Two of these face each other and hold a 2.0 mm plastic tube while it is pushed endways into a hot die with up to 39 N. The tube must neither slip nor be marked. 120 a year, plus spares.

Each sits on a metal jaw. Datum: the jaw's face, at the height of the tube's axis. The jaw is 2.8 thick there and has two 1.9 mm holes, 3 mm either side of the datum along the tube. It extends 3 mm above the axis, and 5.5 and 7.3 mm along the tube. A rest for the tube stands out from each jaw and passes the other jaw's end, which leaves a pad 5.7 mm either side of the datum along the tube. Behind the jaw 20 mm are free.

The two jaw faces stand 10 mm apart when open and would close to 4 mm with nothing between them. Each jaw presses with 27 N. All of that must reach the tube. Users should be able to change a worn pad without tools or glue.

Grip without marks asks for rubber, and silicone at 80 Shore A is firm enough to keep its shape. A flat pad would hold 2 x 27 x 0.6 = 32 N at an assumed friction of 0.6, less than the push. A 90° vee wedges the tube and raises that by 1.41 to 46 N.

The body is 11 x 6 x 1.9 with a vee 0.8 mm deep. A 2 mm tube touches both vees when the jaws still have 0.5 mm each to go. Even fully closed, the pads would stay 0.2 mm apart, so none of the force is lost between them.

Two studs, 2 mm thick and 2.8 mm long, fill the jaw's holes. Each ends in a barb 2.6 mm across, which tapers into a tail 1.8 mm thick and 12.4 mm long. That needs neither glue nor screws.

Without tails the studs could not be pulled through by hand. A barb with a plain 1.4 mm tip would jam with that tip 0.5 mm into the hole, 2.3 mm short of the jaw's back, and a rubber stud bulges and sticks when pushed. The tail runs into the barb's cone at its full thickness, as it would tear at a 1.4 mm neck. When the barb meets the hole, the tail stands 9.7 mm out behind the jaw, is wetted with alcohol and pulled. It can stay on, as barb and tail then take 13.2 of the 20 mm free there.

It is pressed in a mould that parts at the pad's back. The back plate is itself split through the axes of both studs, as a solid one would trap the 2.6 mm barbs behind 2 mm bores.

CAD program (CadQuery, mm):

```python
"""Jaw pad. Silicone of 80 Shore A. The origin is the datum on the jaw's face; z points to the tube, x up and y along the tube.
The 90 degree vee meets the tube 0.5 before the jaw's stroke ends, and the pads never meet each other,
so the tube takes the whole grip: 2 x 27 N x 1.41 x 0.6 = 46 N before it slips. Two barbed studs hold it in the jaw, and are pulled through it by their tails."""

import cadquery as cq

JAW_BACK = 1.5
JAW_SEAT = 1.3
PAD_L, PAD_H, PAD_T, PAD_VEE = 11, 6, 1.9, 0.8
PAD_STUD, PAD_BARB, PAD_BARB_L = 2, 2.6, 1.2
PAD_TAIL, PAD_TAIL_L = 1.8, 13.2  # the length counts from the jaw's back; 12.4 of it is clear of the barb
PAD_STUDS = [-3, 3]
DOWN = (0, 0, -1)

vee = (
    cq.Workplane("XZ")
    .polyline([(-PAD_VEE, PAD_T), (0, PAD_T - PAD_VEE), (PAD_VEE, PAD_T)])
    .close()
    .extrude(PAD_L / 2, both=True)
)
pad = cq.Workplane("XY").box(PAD_H, PAD_L, PAD_T, centered=(True, True, False)).cut(vee)

stud = cq.Workplane("XY").circle(PAD_STUD / 2).extrude(-JAW_SEAT - JAW_BACK)
barb = cq.Workplane(
    obj=cq.Solid.makeCone(PAD_BARB / 2, PAD_STUD / 2 - 0.3, PAD_BARB_L, pnt=(0, 0, -JAW_SEAT - JAW_BACK), dir=DOWN)
)
tail = (
    cq.Workplane("XY", origin=(0, 0, -JAW_SEAT - JAW_BACK))
    .circle(PAD_TAIL / 2)
    .extrude(-PAD_TAIL_L)  # starts inside the barb, which leaves no neck to tear
)
stud = stud.union(barb.union(tail))

for y in PAD_STUDS:
    pad = pad.union(stud.translate((0, y, 0)))

result = pad
```
